- Soft scrubbing surface on one half of a pool robot's roller. The owner replaces it without tools, with the roller in place.
- Datum: the core's inner end, on its axis.
- Core: a tapered tube, radius 25.1 mm at the datum and 26.5 mm at a flange 118.1 mm along.
- Three keys stand 1.2 mm proud, 90 degrees apart, from 8 mm to the flange. They widen from 1.2 to 4 mm.
- On the fourth side the core's wall, 2 to 3 mm thick, has four slots of 5.2 x 10.4 mm at 11.8, 42.8, 73.8 and 104.8 mm.
- The floor is 47 mm from the axis; the housing leaves a radius of 50 mm.
- 67 rpm, up to 0.3 N m, on tiles and sand in chlorinated water.
- 120,000 a year.

A closed tube could only come off over the roller's end. This sleeve is slit along its length, so it wraps round the core and peels off again. Barbed tabs along both edges snap through the core's four slots and hold the seam shut.

EPDM stands up to chlorinated water and bends without setting. The sleeve is moulded curled, between radial slides and a mandrel, and 0.55 mm undersize in radius, so it grips the core. Grooves inside fit the three keys, which carry the torque.

Twenty fins reach a radius of 48 mm as moulded. The core pushes the undersize sleeve out by about 0.5 mm, so in place they reach 48.5 mm. The floor bends each by 1.5 mm, and 1.5 mm remain to the housing. They taper from 2 mm at the root to 1.2 mm at the tip, so that the bending spreads along the fin and does not gather at the root. Four cuts split every fin into five, and each piece can follow uneven tiles by itself.

The sleeve is 117.9 mm long, 0.2 mm short of the flange.

The part in CadQuery (millimetres):

```python
"""Brush sleeve. It is wrapped round its core, and peels off again with the roller in place.
z runs along the axis toward the core's flange; the core's inner end lies at z = 4.2, and the seam faces +x."""

from math import radians, tan
import cadquery as cq

ROLLER = (-138, 47)
FIN_PRESS = 1  # the fins as moulded reach this far past the floor; on the core they stand about 0.5 further out
FIN_R, FINS, FIN_ROOT, FIN_TIP = ROLLER[1] + FIN_PRESS, 20, 2, 1.2
FIN_SLITS, FIN_SLIT, FIRST_SLIT_W, SLIT_PITCH = 4, 1.2, 15, 27.5
CORE_R = 26.5
CORE_WALL = 2.6
CORE_W = 4.2
CORE_L = 120.6
FLANGE_T = 2.5
CORE_HUB, CORE_KEYS, SLEEVE_WALL, SLEEVE_GRIP = (48, 88), (90, 180, 270), 2.5, 0.55
SLEEVE_SEAM, TAB_W, TAB_L, TAB_T, TAB_BARB = 1.2, (16, 47, 78, 109), 10, 2, 0.8  # tabs along both edges of the sleeve snap into the core
DRAFT = tan(radians(0.7))


def core_r(z):
    return CORE_R - DRAFT * (CORE_W + CORE_L - FLANGE_T - z)


def core_bore_r(z):
    """The core is hollow from both ends, up to its web."""
    mid = sum(CORE_HUB) / 2
    return core_r(mid) - CORE_WALL - (0.7 if z < mid else 0.4) + 0.85 * DRAFT * abs(z - mid)


def core_keys(z0, z1, grow):
    """Ribs along the core that drive the sleeve."""
    foot, top = [4 - 2 * DRAFT * (CORE_W + CORE_L - z) + 2 * grow for z in (z0, z1)]
    key = (
        cq.Workplane("XY", origin=(core_r(z0) - 0.4, 0, z0))
        .rect(3.2 + 2 * grow, foot)
        .workplane(offset=z1 - z0)
        .center(core_r(z1) - core_r(z0), 0)
        .rect(3.2 + 2 * grow, top)
        .loft(ruled=True)
    )
    return [key.rotate((0, 0, 0), (0, 0, 1), angle) for angle in CORE_KEYS]


z0, z1 = CORE_W, CORE_W + CORE_L - FLANGE_T - 0.2
r, edge, back = CORE_R + SLEEVE_WALL, SLEEVE_SEAM / 2, SLEEVE_SEAM / 2 + TAB_T

neck = FIN_R - FIN_TIP / 2
slits = (
    cq.Workplane("XY")
    .pushPoints([(0, 0, FIRST_SLIT_W + k * SLIT_PITCH) for k in range(FIN_SLITS)])
    .cylinder(FIN_SLIT, FIN_R + 1)
)
fin = (
    cq.Workplane("XY", origin=(0, 0, z0))
    .moveTo(neck, FIN_TIP / 2)
    .lineTo(r - 0.5, FIN_ROOT / 2)
    .lineTo(r - 0.5, -FIN_ROOT / 2)
    .lineTo(neck, -FIN_TIP / 2)
    .threePointArc((FIN_R, 0), (neck, FIN_TIP / 2))
    .close()
    .extrude(z1 - z0)
    .cut(slits)
)
fins = (
    cq.Workplane("XY")
    .polarArray(0, 180 / FINS, 360, FINS)
    .eachpoint(lambda loc: fin.val().moved(loc))
)

sleeve = (
    cq.Workplane("XZ")
    .polyline([(core_r(z0) - SLEEVE_GRIP, z0), (r, z0), (r, z1), (core_r(z1) - SLEEVE_GRIP, z1)])
    .close()
    .revolve(360, (0, 0), (0, 1))
    .union(fins)
)
for key in core_keys(CORE_W + 7, z1 + 1, 0.05):
    sleeve = sleeve.cut(key)

# the seam and its barbed tabs
sleeve = sleeve.cut(
    cq.Workplane("XY", origin=(0, 0, z0 - 1)).box(r + 1, SLEEVE_SEAM, z1 - z0 + 2, centered=(False, True, False))
)
for z in TAB_W:
    catch = core_bore_r(z) - 0.4
    tab = (
        cq.Workplane("XY", origin=(0, 0, z - TAB_L / 2))
        .polyline([
            (catch - 3, edge), (r - 1, edge), (r - 1, back), (catch, back),
            (catch, back + TAB_BARB), (catch - 0.6, back + TAB_BARB), (catch - 3, back - 0.6),
        ])
        .close()
        .extrude(TAB_L)
    )
    sleeve = sleeve.union(tab).union(tab.mirror("XZ"))

result = sleeve
```
